- Holds the two side frames of a roller conveyor at their distance, and carries a sensor that looks up between two rollers.
- Datum: the middle of the part's length, midway between the frames.
- Frames: 2.5 mm sheet, inner faces at 372 either way. Each has a level slot, 14 x 9, for an M8 screw from outside.
- Sensor: 12 thick, on the side facing the bed's middle, centred on the datum. Two M3 x 16 screws pass through it, 25 apart along the part.
- Room: the rollers turn 29 above the part's axis.
- Load: 150 N along the part, when a load leans on a side guide in a turn.
- Volume: 100 a year, for dry indoor use.

The length between the frames is what matters, so the part is a plain bar whose ends are the stops. I saw 20 mm bright S235 bar to 744 mm. The load gives only 150 / 264 = 0.6 MPa in the tapped ends; the diameter comes from what they must cover. The frame's slot is 14 mm long, and a 20 mm end covers it with 3 mm to spare at each side, so the screw clamps sheet against solid steel.

Each end is tapped M8, 22 mm deep, which takes a 20 mm screw without bottoming. With a radius of 10 mm the bar stays 19 mm below the rollers.

Two M3 holes, 12.5 mm either side of the middle and 6 mm deep, hold the sensor. Its screws reach 4 mm into them. The bright bar is round and straight enough as bought, so nothing is turned.

CAD program (FreeCAD, mm):

```python
"""Tie rod, drawn standing on end: z runs along the part from its middle, and the sensor's side looks toward -x."""

import FreeCAD as App
import Part
from FreeCAD import Vector

SIDE_Y = 372
AXLE_THREAD = 22
TIE_D = 20
EYE_SCREWS = 25
EYE_THREAD = 6
X = Vector(1, 0, 0)
Z = Vector(0, 0, 1)


def tapped_bar(d):
    bar = Part.makeCylinder(d / 2, 2 * SIDE_Y, Vector(0, 0, -SIDE_Y))
    holes = [Part.makeCylinder(8 / 2, AXLE_THREAD, Vector(0, 0, j * SIDE_Y), Z * -j) for j in (-1, 1)]
    return bar.cut(holes)


rod = tapped_bar(TIE_D)
for j in (-1, 1):
    # starts 1 mm outside the round bar
    start = Vector(-TIE_D / 2 - 1, 0, j * EYE_SCREWS / 2)
    rod = rod.cut(Part.makeCylinder(3 / 2, EYE_THREAD + 1, start, X))

result = rod
Part.show(result)
```
